Background: in a plasma etcher three slim pins rise through the chuck and lift a 150 mm wafer off it. They stand on one carrier below, moved by an air cylinder.

What the pin has to satisfy:
- It passes 2.5 mm holes in the chuck and in an electrode that carries 13.56 MHz, and must not conduct.
- It is cemented into a blind seat 4.5 mm deep in the carrier. The seat will be drilled 0.05 mm over the pin.
- When the pin just meets the wafer, the chuck's face is 56 mm above the carrier's top. From there it rises 29 mm and sinks 1 mm.
- If a wafer sticks, the cylinder's full 188 N falls on the three pins.
- It works in vacuum, in helium and near fluorine plasma, and must not shed particles.
- 120 pins a year.

Length follows from the seat and the meeting point: 4.5 + 56 = 60.5 mm. What remains to choose is the diameter and the material.

Metal is out because of the RF, and plastic would bend and wear. Alumina insulates, is hard and stands the plasma. At 1.95 mm across, the pin has 0.27 mm of air all round in its 2.5 mm hole, if it stands upright. The seat alone does not see to that: 0.05 mm of play over 4.5 mm lets the top, 56 mm higher, lean by 0.05 x 56/4.5 = 0.6 mm, and the pin would rub in its hole. So a jig must hold the three pins upright near their tops until the cement has set.

A stuck wafer puts 63 N on each pin. Taken as a column fixed at the foot and free at the top, 56 mm long, it buckles at π² x 370,000 x 0.71/(4 x 56²) = 207 N. That is over three times the load, and the compression is only 21 MPa.

The shape is a plain rod with a rounded top edge. It is extruded and fired, then ground on the outside and on both ends, so that the three pins come out equally long and carry the wafer level.

Grinding alone would leave a sharp edge round the top, which chips and scratches the wafer's underside, and so sheds particles. That edge therefore gets a polished radius of 0.3 mm; the length stays 60.5 mm, and a flat 1.35 mm across is left under the wafer. On this flat the 63 N of a stuck wafer make 44 MPa, still little for alumina.

The model, in CadQuery:

```python
"""Lift pin."""

import cadquery as cq

CHUCK_TOP = 166
PIN_D = 2
SPIDER_Z = (104, 110)
TOP_R = 0.3  # polished, so that the edge neither chips nor scratches the wafer

result = cq.Workplane("XY").circle((PIN_D - 0.05) / 2).extrude(CHUCK_TOP - SPIDER_Z[0] - 1.5).faces(">Z").edges().fillet(TOP_R)
```
